Thirty-seven of these sheets, bonded, form the roughly 13 mm long stator of an outer-rotor motor. That makes 55,500 a year.

Sizes are from the motor's axis:
- Inside: a tube 34.94 mm across, with a flat 16.47 mm from the axis that sets the angle and takes 2.5 N m.
- Outside: 28 magnets with faces at radius 31.55 mm; leave 0.3 mm of air.
- 24 coils, one a tooth, between radii 19.55 and 30.05 mm. At radius 22.7 mm, the tightest place, a coil builds 0.89 mm on each side.
- Slots get 0.15 mm of epoxy before winding. A needle 0.8 mm wide must then pass between finished coils.
- The field alternates at up to 210 Hz.

At 55,500 a year a progressive die is right, and 0.35 mm M270-35A suits 210 Hz. It comes with bonding varnish, so the stack needs no rivets.

The outside is 62.5 mm, which leaves the 0.3 mm gap. The bore is 35 mm with a flat at 16.5 mm, an easy slide onto the tube.

Teeth are parallel, 2.9 mm wide, or 3.2 mm coated. At radius 22.7 the lane between coils is 2 x (22.7 sin 7.5° - 2.49 cos 7.5°) = 0.99 mm, so the needle passes. The slot mouth is 2.4 mm, 2.1 mm after coating.

Slots begin at radius 19.2 mm and leave a 1.7 mm yoke. The tips widen from 30.3 mm outward, which holds the coil in and gathers flux from the magnets. Slot corners have radii of 0.3 mm, and 0.2 mm at the mouth.

The part in build123d (millimetres):

```python
"""Lamination."""

from build123d import *

LEAD_IN = 0.5
TEETH = 24
STATOR_D, STATOR_BORE, STATOR_FLAT = 62.5, 35, 16.5  # the flat clocks the stack and carries its torque
SHEET = 0.35
TOOTH_W, TOOTH_ROOT, TOOTH_NECK, TOOTH_TIP, SLOT_MOUTH = 2.9, 19.2, 30.3, 30.6, 2.4
SLOT_R, SLOT_LIP_R = 0.3, 0.2
TOOTH_ANGLE = 360 / TEETH


def slot_corners():
    """One stator slot about +x, as (x, y, corner radius)."""
    flank = [Vector(u, -TOOTH_W / 2).rotate(Axis.Z, TOOTH_ANGLE / 2) for u in (TOOTH_ROOT, TOOTH_NECK)]
    half = [(p.X, p.Y, SLOT_R) for p in flank] + [(TOOTH_TIP, SLOT_MOUTH / 2, SLOT_LIP_R), (STATOR_D / 2 + LEAD_IN, SLOT_MOUTH / 2, SLOT_LIP_R)]
    return [(x, -y, r) for x, y, r in half] + half[::-1]


def stator_slot(lining=0):
    with BuildSketch(mode=Mode.PRIVATE) as s:
        Polygon(*[(x, y) for x, y, _ in slot_corners()], align=None)
        for x, y, r in slot_corners():
            fillet(s.vertices().sort_by_distance((x, y, 0))[0], r)
        if lining:
            offset(amount=-lining)
    return s.sketch


def lamination_face():
    slot = stator_slot()
    with BuildSketch(mode=Mode.PRIVATE) as bore:
        Circle(STATOR_BORE / 2)
        with Locations((-STATOR_FLAT, 0)):
            Rectangle(STATOR_BORE, STATOR_BORE, align=(Align.MAX, Align.CENTER), mode=Mode.SUBTRACT)
    with BuildSketch(mode=Mode.PRIVATE) as s:
        Circle(STATOR_D / 2)
        add(bore.sketch, mode=Mode.SUBTRACT)
        with PolarLocations(0, TEETH):
            add(slot, mode=Mode.SUBTRACT)
    return s.sketch


face = lamination_face()
with BuildPart() as lamination:
    extrude(face, amount=SHEET, dir=(0, 0, 1))

result = lamination.part
```
